Five equal segments in a row form a roller that flings crumbs from a hard floor into a robot vacuum's bin.

- Shaft: steel hexagon, 6.35 mm across flats, its axis 18.5 mm above the floor. The segments are pushed on from one end by hand.
- Guard wires of 1.2 mm cross under the roller at every joint between segments, 31 mm apart. Their upper side is 15.2 mm from the axis.
- The hood round the roller has an inside radius of 18.3 mm.
- A bristle roller of 18.5 mm radius turns the other way, 36.5 mm from this axis.
- Speed 1,250 rpm; the whole roller gets at most 0.13 N m.
- It must give way to hard crumbs without damage.
- 10,000 segments a year.

Soft flaps let a hard crumb pass, so the segment is moulded in TPE. Hub and flaps are one piece, drawn along the axis from a simple mould. One short segment used five times also needs a much smaller mould than a full-length roller.

Without draft the flaps would drag in the mould over their 28 mm: flaps and hub have 0.5 degrees outside, which thins the flaps to 1.1 mm at one end. The bore can stay straight, for a sleeve pushes the soft hub off its pin. Where the flaps meet the hub, bending would start tears in sharp corners: these have a radius of 0.5 mm.

Six flaps, 1.6 mm thick at their thick end, reach a radius of 17.77 mm at the corners there. The shaft spreads the hub and moves them out by 0.09 mm, to 17.86 mm. That leaves about 0.6 mm to the floor, 0.4 mm to the hood and 0.1 mm to the bristles. At the thin end the draft takes 0.25 mm off their reach, which leaves about 0.9, 0.7 and 0.4 mm.

The flaps reach below the guard wires, so they stop 1.5 mm short of each end. Two neighbours leave a 3 mm gap, and the 1.2 mm wire has 0.9 mm on either side. The hub, which tapers from 13 to 12.5 mm, runs the full 31 mm, well inside the wires, and sets the pitch by itself.

The hexagon bore is 6.0 mm, 0.35 mm under the shaft. The rubber grips when pushed on, and the flats carry the torque without a screw or glue.

The part in build123d (millimetres):

```python
"""Flap segment. The flaps stop short of its ends, to pass the guard wires."""

import math
from build123d import *

DRAFT = 0.6
HEX_AF = 6.35
FLAP_R = 17.8
SEGMENT_L = 31


def outline(*corners):
    """A polygon; a corner (x, y, r) is rounded."""
    with BuildSketch() as sketch:
        points = [c[:2] for c in corners]
        clockwise = sum(a[0] * b[1] - b[0] * a[1] for a, b in zip(points, points[1:] + points[:1])) < 0
        Polygon(*(points[::-1] if clockwise else points), align=None)
        for corner in corners:
            if len(corner) > 2 and corner[2]:
                fillet(sketch.vertices().sort_by_distance((*corner[:2], 0))[0], corner[2])
    return sketch.sketch


def oblong(x0, x1, y0, y1, r=0):
    return outline((x0, y0, r), (x1, y0, r), (x1, y1, r), (x0, y1, r))


def centred(width, length, r=0):
    return oblong(-width / 2, width / 2, -length / 2, length / 2, r)


def discs(d, *centres):
    with BuildSketch() as sketch:
        with Locations(*(centres or [(0, 0)])):
            Circle(d / 2)
    return sketch.sketch


def hexagon(across_flats):
    with BuildSketch() as sketch:
        RegularPolygon(across_flats / 2, 6, major_radius=False)
    return sketch.sketch


def prism(sketch, z0, z1, draft=DRAFT, plane=Plane.XY):
    """The sketch at z0, drawn to z1 and narrowing that way by the draft. Steps of 3 or less have none."""
    way = Vector(0, 0, math.copysign(1, z1 - z0))
    solids = []
    for face in sketch.faces():
        solid = Solid.extrude(Pos(0, 0, z0) * face, way * abs(z1 - z0))
        if draft and abs(z1 - z0) > 3.01:
            sides = [f for f in solid.faces() if abs(f.normal_at().Z) < 0.5]
            solid = solid.draft(sides, Plane((0, 0, z0), z_dir=way), draft)
        solids.append(plane.location * solid)
    return Compound(solids)


def pad(sketch, z0, z1, draft=DRAFT, plane=Plane.XY):
    add(prism(sketch, z0, z1, draft, plane))


def pocket(sketch, z0, z1, draft=DRAFT, plane=Plane.XY):
    add(prism(sketch, z0, z1, draft, plane), mode=Mode.SUBTRACT)


with BuildPart() as segment:
    pad(discs(13), 0, SEGMENT_L, 0.5)
    for k in range(3):
        pad(Rot(0, 0, 60 * k) * centred(2 * FLAP_R - 0.1, 1.6), 1.5, SEGMENT_L - 1.5, 0.5)
    roots = segment.edges().filter_by(lambda e: 20 < e.length < 30 and math.hypot((e @ 0.5).X, (e @ 0.5).Y) < 7)
    fillet(roots, 0.5)  # the flaps bend here, and would tear from sharp corners
    pocket(hexagon(HEX_AF - 0.35), 0, SEGMENT_L, 0)

result = segment.part
```
